This plate closes the foot of a rotary stage and holds it on a granite block. Datum: centre of its top face, +x toward the connector box.
- Block: M6 inserts on a 125 mm square, reached from above. Nothing may project underneath.
- Housing, on top: 146 mm square, corners cut away; M5 threads on a 94 mm square; dowel hole at (-60, -22).
- Stator, on top: spigot 85.94 x 5 mm; M4 threads on a 97 mm circle at 45 degrees; dowel hole at (-49, 0).
- Rotor: 25 mm across, ends 12 mm below the datum.
- Leads: 22 mm wide way to x = 52; clamp with M3 threads at (61, ±14.5).
- Cover below: 107 x 2.5 mm, six M3 on a 98 mm circle from 30 degrees.
- Box: M3 into the +x side at y = ±24, 5.5 mm down.

Load 330 N down. It carries earth between its neighbours. 200 a year.

The rotor's end sets the thickness: it hangs 12 mm down, so 13 mm leaves 1 mm above the block. The plate is 6061, milled from both faces and one side, 146 mm square to match the housing. An 86 mm bore centres the stator with 0.06 mm of play.

The M6 seats are sunk from above, leaving 4 mm under the washers. The other heads in the plate sink from below, so it lies flat on the granite. The cover gets a recess 108 mm across and 3 mm deep, which keeps its 2.5 mm sheet 0.5 mm clear of the block. The lead way is cut right through and ends at x = 52, inside the cover's 53.5 mm radius, so it is closed too.

Dowel holes are reamed 2.98 mm for a press fit. The plate is black anodised, with the seats of housing and stator and the cover's threads left bare to carry earth.

The model, in CadQuery:

```python
"""Base plate. The origin is the centre of its underside, 13 mm below the brief's datum; z points up."""

import math
import cadquery as cq


def polar(radius, angle):
    return radius * math.cos(math.radians(angle)), radius * math.sin(math.radians(angle))


def bolt_circle(diameter, count, start=0):
    return [polar(diameter / 2, start + 360 * k / count) for k in range(count)]


def grid(width, height, x=0, y=0):
    return [(x + i * width / 2, y + j * height / 2) for i, j in ((1, 1), (-1, 1), (-1, -1), (1, -1))]


PITCH = {2: 0.4, 3: 0.5, 4: 0.7, 5: 0.8, 6: 0.8}
CLEARANCE = {2: 2.4, 3: 3.4, 4: 4.5, 5: 5.5, 6: 6.6}
COUNTERBORE = {3: 6, 4: 7.5, 5: 9.5, 6: 13}
RUN_OUT = 2  # pitches drilled past a blind thread
DOWEL_TIGHT_D, DOWEL_SEAT = 2.98, 4.5  # the reamed hole
EDGE = 0.5  # edge break and lead-in
WIDTH = 146
HALF = WIDTH / 2
BASE_T = 13
BASE_R = 6
MOUNT_HOLES, MOUNT_SEAT = grid(125, 125), 4
BASE_BORE = 86
COVER_RECESS_D, COVER_RECESS = 108, 3
BASE_SCREWS = grid(94, 94)
BASE_SCREW_SEAT = 6
BASE_DOWEL = (-60, -22)
WIRE_WAY_W, WIRE_WAY_END, WIRE_WAY_R = 22, 52, 4.5
CARRIER_SCREWS = bolt_circle(97, 4, 45)
CARRIER_SCREW_SEAT = 8
CARRIER_DOWEL = polar(49, 180)
CLAMP_X = 61
CLAMP_HOLES, CLAMP_SCREW_SINK = [(0, -14.5), (0, 14.5)], 3.5  # screwed from under the base
CLAMP_SCREWS = [(CLAMP_X + x, y) for x, y in CLAMP_HOLES]
COVER_SCREWS = bolt_circle(98, 6, 30)
BOX_LOW_SCREWS = [(-24, 7.5), (24, 7.5)]
BOX_SCREW_THREAD = 6.5

TOP = cq.Workplane("XY", origin=(0, 0, BASE_T))
UNDER = cq.Workplane(cq.Plane(origin=(0, 0, 0), xDir=(1, 0, 0), normal=(0, 0, -1)))
RIGHT = cq.Workplane("YZ", origin=(HALF, 0, 0))


def tap_drill(size):
    return round(size - PITCH[size], 1)


wire_notch = (
    cq.Workplane("XY")
    .center((WIRE_WAY_END + 30) / 2, 0)
    .rect(WIRE_WAY_END - 30, WIRE_WAY_W)
    .extrude(BASE_T)
    .edges("|Z")
    .fillet(WIRE_WAY_R)
)

base = (
    cq.Workplane("XY")
    .rect(WIDTH, WIDTH)
    .extrude(BASE_T)
    .edges("|Z")
    .fillet(BASE_R)
    .copyWorkplane(TOP)
    .hole(BASE_BORE)
    .faces("|Z")
    .edges()
    .chamfer(EDGE)
    .copyWorkplane(UNDER)
    .hole(COVER_RECESS_D, COVER_RECESS)
    .cut(wire_notch)
)

base = (
    base.copyWorkplane(TOP)
    .pushPoints(MOUNT_HOLES)
    .cboreHole(CLEARANCE[6], COUNTERBORE[6], BASE_T - MOUNT_SEAT)
    .pushPoints([BASE_DOWEL, CARRIER_DOWEL])
    .hole(DOWEL_TIGHT_D, DOWEL_SEAT)
)

base = (
    base.copyWorkplane(UNDER)
    .pushPoints(BASE_SCREWS)
    .cboreHole(CLEARANCE[5], COUNTERBORE[5], BASE_SCREW_SEAT)
    .pushPoints(CARRIER_SCREWS)
    .cboreHole(CLEARANCE[4], COUNTERBORE[4], CARRIER_SCREW_SEAT)
    .pushPoints(COVER_SCREWS)
    .hole(3)
    .pushPoints(CLAMP_SCREWS)
    .cboreHole(CLEARANCE[3], COUNTERBORE[3], CLAMP_SCREW_SINK)
)

base = (
    base.copyWorkplane(RIGHT)
    .pushPoints(BOX_LOW_SCREWS)
    .hole(3, BOX_SCREW_THREAD)
    .pushPoints(BOX_LOW_SCREWS)
    .hole(tap_drill(3), BOX_SCREW_THREAD + RUN_OUT * PITCH[3])
)

result = base
```
